- Purpose: stops the upper edge of a shut vacuum gate from being pushed off its seat by reverse pressure.
- Heights count from the middle of the valve's slit.
- Mounting face: flat, from 27.5 up to a wall at 38. It has two M4 threads at height 31, 31.5 apart, for countersunk screws with 7.5 heads.
- Gate: its top edge stops at 25.1, and its front lies 0.3 behind the mounting plane. It rises into place from below.
- The wafer's path must stay free up to height 23.
- Load: about 280 N, pushing away from the mounting face; two end stops carry the rest of the gate's 1.7 kN.
- Vacuum of 1e-9 mbar, baked at 120 °C.
- 400 a year.

Only 2.1 mm of height is available to catch the gate: from its edge at 25.1 down to the wafer's path at 23. The plate therefore ends exactly at 23 and uses its 47 mm width to spread the load.

It is flat 2 mm 17-4PH sheet, laser-cut, countersunk and aged. The load acts about 7 mm below the screws. With the notch and the full countersinks taken off the section, bending there is about 145 MPa, far below what the aged steel bears.

The height of 14.5 mm leaves 0.5 mm to the wall above and gives the plate a heel beyond the screws to pry against. The holes are opened to 5.1 mm, so that each 8 mm countersink ends on a land of about 0.5 mm and not on a knife edge. A round notch of 8.5 mm radius is cut in the top edge.

The model, in build123d:

```python
"""Centre plate. y counts from its lower edge, which lies at height 23; z = 0 is the side on the mounting face."""

from build123d import *

CLIP_T = 2
PLATE_W, PLATE_H, PLATE_Z, PLATE_PITCH, PLATE_SCREW_Z, PLATE_NOTCH_R = 47, 14.5, 23, 31.5, 31, 8.5
SINK_D = 8
CLIP_HOLE = 5.1
DOWN = (Align.CENTER, Align.CENTER, Align.MAX)
STAND = (Align.CENTER, Align.MIN)


def holes(places, d, depth):
    with Locations(*places):
        Cylinder(d / 2, depth, align=DOWN, mode=Mode.SUBTRACT)


def countersinks(places, d):
    with Locations(*places):
        Cone(1, d / 2, d / 2 - 1, align=DOWN, mode=Mode.SUBTRACT)


def plate_outline():
    with BuildSketch() as area:
        RectangleRounded(PLATE_W, PLATE_H, 1, align=STAND)
        with Locations((0, PLATE_H)):
            Circle(PLATE_NOTCH_R, mode=Mode.SUBTRACT)
    return area.sketch


with BuildPart() as plate:
    extrude(plate_outline(), CLIP_T)
    screws = [(s * PLATE_PITCH / 2, PLATE_SCREW_Z - PLATE_Z, CLIP_T) for s in (-1, 1)]
    holes(screws, CLIP_HOLE, CLIP_T)
    countersinks(screws, SINK_D)

result = plate.part
```
